Two soft air bellows meet inside an 18 mm long block on the back of a finger, and this piece joins them and lets air through. Measured from the block's middle, the end faces lie at ±9 mm. Each bellows' neck enters 3 mm and flares over its inner half; its wall is 0.6 mm. The neck toward the wrist side of the block has a 6.5 mm bore and is clamped in a 7.8 mm hole. The one toward the fingertip has an 8.6 mm bore and a 9.9 mm hole. The block's floor is 6.5 mm below the air line. Pressure runs from -50 to +110 kPa, with up to 11 N of push or pull from each bellows, and the bellows must not twist. Yearly need: 60,000.

Both necks must seal by stretch as well as by the clamp, so the seats are 6.9 and 9.0 mm, which stretches them by 6% and 5%. Behind each seat a cone rises to 8 and 10.1 mm. It wedges the neck's flare against the inside of the block's wall, so a pull tightens the grip. The ends stand 0.5 mm out of the block and taper by 0.8 mm as a lead-in for assembly.

I mould it in acetal, which is stiff and slides easily into the rubber. Two core pins meet in the middle. The bore is 4.2 and 6.3 mm under the seats and about 3 mm in the 5.7 mm waist, which keeps the wall near 1.4 mm in both places.

A foot 5.5 mm wide and 1.4 mm thick reaches down to 0.1 mm above the floor. It lets the spigot turn only about 2 degrees before an edge touches.

The model, in CadQuery:

```python
"""Long spigot."""

import math
import cadquery as cq

FINE_DRAFT = 0.6
BLOCK_L = {"Root": 21, "Long": 18, "Short": 16, "Tip": 11}
AIR_Z = 7.8  # the air passage over the cloth
BASE_T = 1.3
FOLD_ROOT_D = 9.8
NECK_D = 7.7
NECK_L = 3
FLARE_X = 1.5
MOUTH = FOLD_ROOT_D - NECK_D  # each bellows' neck at its own wrist end, which sits in the fingertip end of a block, is so much wider, and so is all that holds it: the core of the bellows' mould leaves through it
SPIGOT_D, SPIGOT_PROUD, CONE_D, WAIST_D, SPIGOT_BORE, AIR_BORE = 6.9, 0.5, 8, 5.7, 4.2, 3
FOOT_T = 1.4  # a foot keeps each spigot but the inlet's, and so its bellows, from twisting


def lean(height, angle):
    return height * math.tan(math.radians(angle))


def spun(outline):
    """Revolves an outline of (length, radius) about the x axis."""
    return cq.Workplane("XY").polyline(outline).close().revolve(360, (0, 0, 0), (1, 0, 0))


def cored_bore(mouth, floor, d):
    """A drafted bore along x, of that diameter at its floor."""
    return spun([(mouth, 0), (mouth, d / 2 + lean(abs(floor - mouth), FINE_DRAFT)), (floor, d / 2), (floor, 0)])


def wider(way):
    """A block's front end (1) takes a bellows' wide neck, and its rear end (-1) a narrow one or the inlet."""
    return MOUTH if way > 0 else 0


def spigot_end(kind, way=1):
    """Outline of a spigot from its waist, over its cone and under a bellows' neck, to its lead-in just outside the block."""
    face = BLOCK_L[kind] / 2
    cone, end = face - FLARE_X - 1, face + SPIGOT_PROUD
    waist, crest, seat = cone - 0.9 - wider(way) / 4, CONE_D + wider(way), SPIGOT_D + wider(way)
    return [(way * x, d / 2) for x, d in ((waist, WAIST_D), (cone - 0.4, crest), (cone, crest), (cone + 0.4, seat), (face - 0.1, seat), (end, seat - 0.8), (end, 0))]


def spigot_bore(kind, way, floor):
    """Wide under the bellows' neck and narrow in the waist, so that the wall stays even."""
    face = BLOCK_L[kind] / 2
    neck = cored_bore(way * (face + SPIGOT_PROUD), way * (face - NECK_L + 0.5), SPIGOT_BORE + wider(way))
    return neck.union(cored_bore(way * face, floor, AIR_BORE - 0.2))


def spigot_foot(x):
    height = AIR_Z - BASE_T - 0.1
    return (
        cq.Workplane("YZ", origin=(x, 0, -height / 2))
        .rect(WAIST_D - 0.2, height)
        .extrude(FOOT_T / 2, both=True)
    )


kind = "Long"

spigot = spun(spigot_end(kind, -1)[::-1] + spigot_end(kind)).union(spigot_foot(0))
for way in (-1, 1):
    spigot = spigot.cut(spigot_bore(kind, way, 0))

result = spigot
```
